Housing of an infrared top heater, 720 W, with quartz tubes at 650 °C behind a reflector and a shield. It hangs under a lift. 200 a year.

From the heater's axis and the hood's lower edge, mm:

- Roof's top at z 55, under an insulating plate. M3 through it: (±32,34) (±32,-34) (±11,6) (-51,-30) (-51,22) (51,6).
- Also in the roof: a 3 mm tube on the axis, an 8 mm grommet at (-22,31), M3 studs at (±12,-24) and (-40,10).
- Inside: a frame 111 x 94, z 3.5 to 8.5. On it, blades reach y ±50.5 up to z 10.
- Two phenolic M3 knobs at z 18 clamp blade tabs against the walls from inside: in front (inner face y -52.5) at x 0, on the right (inner face x 56.5) at y -22. Both slide 10 each way and need a scale.
- Cooling air must pass; operators touch the outside; earthed.

The frame and the two clamped walls set the plan: 116 x 101 mm outside. At 1.5 mm, laser-cut, folded and painted steel is stiff enough to hang frame and heater from the roof, and it takes the heat behind the shield. A stud earths it.

The rear wall, at y 47, ends 15 mm above the lower edge. The rear blade reaches y 50.5 when the window is wide open, and it slides out underneath. The front wall stands further out and goes right down.

Air enters below and leaves high up: six slots in the sloping front of the roof and 17 in the rear wall, 24 x 3 mm, about 1,200 mm². The rear ones face away from the operator.

Each knob runs in a slot 3.2 mm wide, so its M3 thread passes and its head clamps. The right slot is 23 mm long, just the stroke and the screw. Above each slot are five engraved ticks, 5 mm apart, one for each 10 mm of window.

The walls get too hot to touch. At 65 °C the hood's 0.033 m² give off only about 15 W (10 W/m²K, room at 20 °C), 2% of the heater's power, and more than that reaches them in steady work. The phenolic knobs can be gripped, but the painted steel beside them doesn't look hot. So each of these two walls carries a yellow hot-surface sign (ISO 7010 W017), 20 mm high and 23 mm wide, stuck on after painting: in front at x 41, on the right at y 10, both centred at z 18, clear of the slot and of the knob's stroke. The signs are polyimide film with silicone adhesive, for 250 °C; vinyl ones would shrink and peel. They warn, but the walls stay hot.

The part in build123d (millimetres):

```python
"""Hood."""

from typing import NamedTuple
from build123d import *

SHEET = 1.5  # all housings; the inside bend radius is the same
CLEARANCE = {2.5: 2.9, 3: 3.4, 4: 4.5, 5: 5.5, 6: 6.6}  # ISO 273 medium
STUD_D = 3
BUTTON = "ISO7380"
CUT = Mode.SUBTRACT
SIDES = (-1, 1)


def point(axis, level, at):
    """The point at (u, v) on the plane square to an axis: u and v are the other two coordinates, in their order."""
    return Vector(*at[:"XYZ".index(axis)], level, *at[("XYZ".index(axis)):])


def direction(way):
    return point(way[1], int(way[0] + "1"), (0, 0))


def on(way, level, *points):
    """Places on the face that looks along way, each with its z pointing out of that face."""
    across = (0, 1, 0) if way[1] == "X" else (1, 0, 0)
    return [Location(Plane(point(way[1], level, at), across, direction(way))) for at in points]


def grid(us, vs):
    return [(u, v) for u in us for v in vs]


def both(size, middle=0):
    return (middle - size, middle + size)


class Screws(NamedTuple):
    """A set of like screws, driven into the face that looks along way at level, through grip; sink is their counterbore's depth."""
    head: str
    size: float
    length: float
    way: str
    level: float
    grip: float
    points: list
    sink: float = 0

    def places(self, below=0):
        return [place * Pos(0, 0, -below) for place in on(self.way, self.level, *self.points)]

    def seats(self):
        return self.places(self.sink)

    def nuts(self, wall=SHEET):
        """The places behind the wall that these screws hold on to."""
        return [place * Rot(180, 0, 0) for place in self.places(self.grip + wall)]


LIFT_Y = 58
HEAD_WIRES = (-22, -27)
CUTOUT_HOLES = 12
HOOD = (0, 0, 273)
HEAD_Z, BREAK_T = 333, 5
HOOD_X, HOOD_Y, HOOD_CREASE, HOOD_TOP, HOOD_LEAN = 58, (-54, 47), 308, HEAD_Z - BREAK_T, 12
ROOF_Z = HOOD_TOP - SHEET
HOOD_WIRES = (HEAD_WIRES[0], LIFT_Y + HEAD_WIRES[1])
KNOB_Z, SIDE_KNOB_Y, BLADE_TRAVEL = 291, -22, 10
EMITTER_BLOCKS = grid(both(32), both(34))
SHUTTER_POSTS = [(-51, -30), (-51, 22), (51, 6)]
HOOD_SCREWS = Screws(BUTTON, 3, 6, "+Z", HOOD_TOP, SHEET, SHUTTER_POSTS + grid(both(32), [-34]))
TUBE_BLOCK_SCREWS = Screws(BUTTON, 3, 12, "-Z", ROOF_Z, SHEET + BREAK_T, grid(both(11), [6]))
HOOD_CUTOUT = (0, -24)  # under the roof, behind the shield: it opens if the hood itself gets too hot
CUTOUT_STUDS = on("-Z", ROOF_Z, *grid(both(CUTOUT_HOLES, HOOD_CUTOUT[0]), [HOOD_CUTOUT[1]]))
HOOD_EARTH = on("-Z", ROOF_Z, (-40, 10))[0]


def about(origin):
    """The workplane of a piece whose features are dimensioned from its unit's axes, with the piece's own origin at origin."""
    return Plane(origin=-Vector(origin))


def prism(axis, corners, start, end, mode=Mode.ADD):
    """Extrudes an outline of corners (u, v) or (u, v, radius) along an axis."""
    plane = {"X": Plane.YZ, "Y": Plane.XZ, "Z": Plane.XY}[axis]
    with BuildPart() as feature:
        with BuildSketch(plane.offset(-start if axis == "Y" else start)) as outline:
            Polygon(*[corner[:2] for corner in corners], align=None)
            for u, v, radius in (corner for corner in corners if len(corner) > 2 and corner[2]):
                fillet(outline.vertices().sort_by_distance((u, v, 0))[0], radius)
        extrude(amount=abs(end - start), dir=point(axis, 1 if end > start else -1, (0, 0)))
    add(feature.part, mode=mode)


def block(xs, ys, zs, mode=Mode.ADD, radius=0, along="Z"):
    """Extrudes a rectangle between two x, two y and two z; radius rounds the edges that run along one axis."""
    spans = {"X": xs, "Y": ys, "Z": zs}
    length = spans.pop(along)
    (u0, u1), (v0, v1) = map(sorted, spans.values())
    prism(along, [(u0, v0, radius), (u1, v0, radius), (u1, v1, radius), (u0, v1, radius)], *length, mode)


def turned(profile, mode=Mode.ADD):
    """Revolves a half section of (diameter, z) about z."""
    with BuildPart() as feature:
        with BuildSketch(Plane.XZ):
            Polygon(*[(d / 2, z) for d, z in profile], align=None)
        revolve(axis=Axis.Z)
    add(feature.part, mode=mode)


def folded(axis, path, span, thickness=SHEET):
    """A strip of sheet folded along a path, the metal on the path's left, the inside radius one thickness."""
    points = [Vector(*p) for p in path]
    runs = [(b - a).normalized() for a, b in zip(points, points[1:])]
    near, far = [], []
    for at, before, after in zip(points, runs[:1] + runs, runs + runs[-1:]):
        turn = round(before.cross(after).Z, 6)
        mitre = Vector(-before.Y - after.Y, before.X + after.X) * (thickness / (1 + before.dot(after)))
        near.append((at.X, at.Y, turn and thickness * (2 if turn > 0 else 1)))
        far.append((at.X + mitre.X, at.Y + mitre.Y, turn and thickness * (1 if turn > 0 else 2)))
    prism(axis, near + far[::-1], *span)


def slots(places, length, width, depth, turn=0):
    """Round-ended slots, sunk from the face of each place."""
    with BuildPart() as cutter:
        with BuildSketch():
            SlotOverall(length, width, rotation=turn)
        extrude(amount=-depth)
    with Locations(*places):
        add(cutter.part, mode=CUT)


def holes(places, diameter, depth, blind=False, thread=0, ream=False, counterbore=None, countersink=0):
    """Holes from the face of each place. thread is the pitch; a blind thread's tap drill goes three pitches deeper."""
    section = [(0, 0), (diameter, 0)]
    if counterbore:
        section = [(0, 0), (counterbore[0], 0), (counterbore[0], -counterbore[1]), (diameter, -counterbore[1])]
    if countersink:
        section = [(0, 0), (countersink, 0), (diameter, (diameter - countersink) / 2)]
    section.append((diameter, -depth))
    if blind and thread:
        section += [(diameter - thread, -depth), (diameter - thread, -depth - 3 * thread)]
    with BuildPart() as cutter:
        turned(section + [(0, section[-1][1])])
    with Locations(*places):
        add(cutter.part, mode=CUT)


with BuildPart(about(HOOD)) as piece:
    (front, rear), low = HOOD_Y, HOOD[2]
    brow, rise = front + HOOD_LEAN, HOOD_TOP - HOOD_CREASE
    folded("X", [(rear, KNOB_Z - 3), (rear, HOOD_TOP), (brow, HOOD_TOP), (front, HOOD_CREASE), (front, low)], both(HOOD_X - 3.5))
    folded("Y", [(HOOD_X, HOOD_TOP - 8), (HOOD_X, HOOD_TOP), (-HOOD_X, HOOD_TOP), (-HOOD_X, HOOD_TOP - 8)], (brow + 3.5, rear - 4))
    block(both(HOOD_X - 2), (front, front + SHEET), (low, HOOD_CREASE - 2))
    for side in SIDES:
        prism("X", [(front, low), (rear, low), (rear, HOOD_TOP - 4), (brow - 2.4, HOOD_TOP - 4), (front, HOOD_CREASE)], side * HOOD_X, side * (HOOD_X - SHEET))
    slots([Location(Plane((side * x, front + HOOD_LEAN / 2, HOOD_CREASE + rise / 2), (1, 0, 0), (0, -rise, HOOD_LEAN))) for side in SIDES for x in (13, 21, 29)], 13, 2.5, SHEET, 90)
    slots(on("+Y", rear, *grid(range(-48, 49, 6), [HOOD_CREASE])), 24, 3, SHEET, 90)
    slots(on("-Y", front, (0, KNOB_Z)), 54, 3.2, SHEET)
    slots(on("+X", HOOD_X, (SIDE_KNOB_Y, KNOB_Z)), 2 * BLADE_TRAVEL + 3, 3.2, SHEET)
    slots(on("-Y", front, *grid(range(-BLADE_TRAVEL, BLADE_TRAVEL + 1, 5), [KNOB_Z + 9])), 4, 0.4, 0.3, 90)  # a tick for each 10 mm of aperture
    slots(on("+X", HOOD_X, *grid(range(SIDE_KNOB_Y - BLADE_TRAVEL, SIDE_KNOB_Y + BLADE_TRAVEL + 1, 5), [KNOB_Z + 9])), 4, 0.4, 0.3, 90)
    # after painting, a hot-surface sign 20 high is stuck on level with each knob: in front at x = 41, on the right at y = 10
    holes(on("+Z", HOOD_TOP, (0, 0)), 5, SHEET)
    holes(on("+Z", HOOD_TOP, HOOD_WIRES), 8, SHEET)
    holes([HOOD_EARTH, *CUTOUT_STUDS], STUD_D, SHEET)
    holes(on("+Z", HOOD_TOP, *HOOD_SCREWS.points, *TUBE_BLOCK_SCREWS.points, *EMITTER_BLOCKS[1::2]), CLEARANCE[3], SHEET)

result = piece.part
```
